In a dry, sealed housing a gearmotor turns a parallel shaft 26 mm away at its own speed, through two identical gears; this is that gear. Both shafts are 8 mm across with a flat 3 mm from the axis. Measured from the gear's motor-side face, both flats are there between 8.5 and 16.5 mm, and the motor's shaft ends at 17 mm. The drive gives 1 N m at 115 rpm, and 2.2 N m for short peaks, in both directions. With two in each cleaner, 60,000 are needed a year.

Equal gears on 26 mm centres suit 26 teeth of module 1. At the 2.2 N m peak the tooth force is 2.2 / 0.013 = 169 N. On a face 8 mm wide that gives 169 / (8 x 1 x 0.34) = 62 MPa at the root, modest for sintered steel. Pressing forms teeth, hub and bore in one stroke with no cutting of teeth, which pays at 60,000 a year.

An 18 mm hub makes the gear 17 mm long, the length that the motor's shaft offers. An M4 set screw in the hub, 12.5 mm from the face, lands in the middle of the flats' common stretch. Its hole can't be pressed, so it is drilled and tapped afterwards. The bore is sized to 8.02 mm and has a lead-in of 9 mm at the toothed end.

Each flank is thinned by 0.06 mm, which gives the pair 0.24 mm of backlash. The set screw's hold at peak torque is to be tested.

The model, in CadQuery:

```python
"""Spur gear."""

import math
import cadquery as cq

SPUR_MODULE = 1
SPUR_TEETH = 26
SPUR_W = 8
SPUR_HUB_D = 18
SPUR_L = 17
SET_SCREW_AT = 12.5


def polar(centre, radius, angle):
    return centre[0] + radius * math.cos(math.radians(angle)), centre[1] + radius * math.sin(math.radians(angle))


SHAFT_D = 8


def gear_outline(module, teeth, shift, tip, root, thicker):
    """Involute teeth, the first on +x; thicker is added to each flank."""
    pitch, angle = module * teeth / 2, math.radians(20)
    base = pitch * math.cos(angle)
    involute = lambda r: math.tan(math.acos(min(base / r, 1))) - math.acos(min(base / r, 1))
    half = lambda r: math.degrees((module * (math.pi / 4 + shift * math.tan(angle))) / pitch + thicker / r + involute(pitch) - involute(r))
    radii = [root + (tip - root) * share for share in (0, 0.25, 0.5, 0.75, 1)]
    outline = cq.Workplane("XY")
    for k in range(teeth):
        at = lambda r, a: polar((0, 0), r, k * 360 / teeth + a)
        rise, fall = [at(r, -half(r)) for r in radii], [at(r, half(r)) for r in radii[::-1]]
        outline = outline.moveTo(*rise[0]) if k == 0 else outline.lineTo(*rise[0])
        outline = (
            outline.spline(rise[1:], parameters=list(range(5)), includeCurrent=True)
            .lineTo(*fall[0])
            .spline(fall[1:], parameters=list(range(5)), includeCurrent=True)
        )
    return outline.close()


def spur_teeth():
    pitch = SPUR_MODULE * SPUR_TEETH / 2
    return gear_outline(SPUR_MODULE, SPUR_TEETH, 0, pitch + SPUR_MODULE, pitch - 1.35 * SPUR_MODULE, -0.06)  # 0.24 of backlash in the pair


SPUR_BORE, SPUR_LEAD_IN = SHAFT_D + 0.02, SHAFT_D + 1

hub = cq.Workplane("XY").circle(SPUR_HUB_D / 2).extrude(SPUR_L)
set_screw = cq.Workplane("YZ").center(0, SET_SCREW_AT).circle(4 / 2).extrude(SPUR_HUB_D)

gear = (
    spur_teeth()
    .extrude(SPUR_W)
    .union(hub)
    .faces("<Z")
    .workplane(origin=(0, 0, 0))
    .hole(SPUR_BORE)
    .faces("<Z")
    .edges("%CIRCLE")
    .chamfer((SPUR_LEAD_IN - SPUR_BORE) / 2)
    .cut(set_screw)
)

result = gear
```
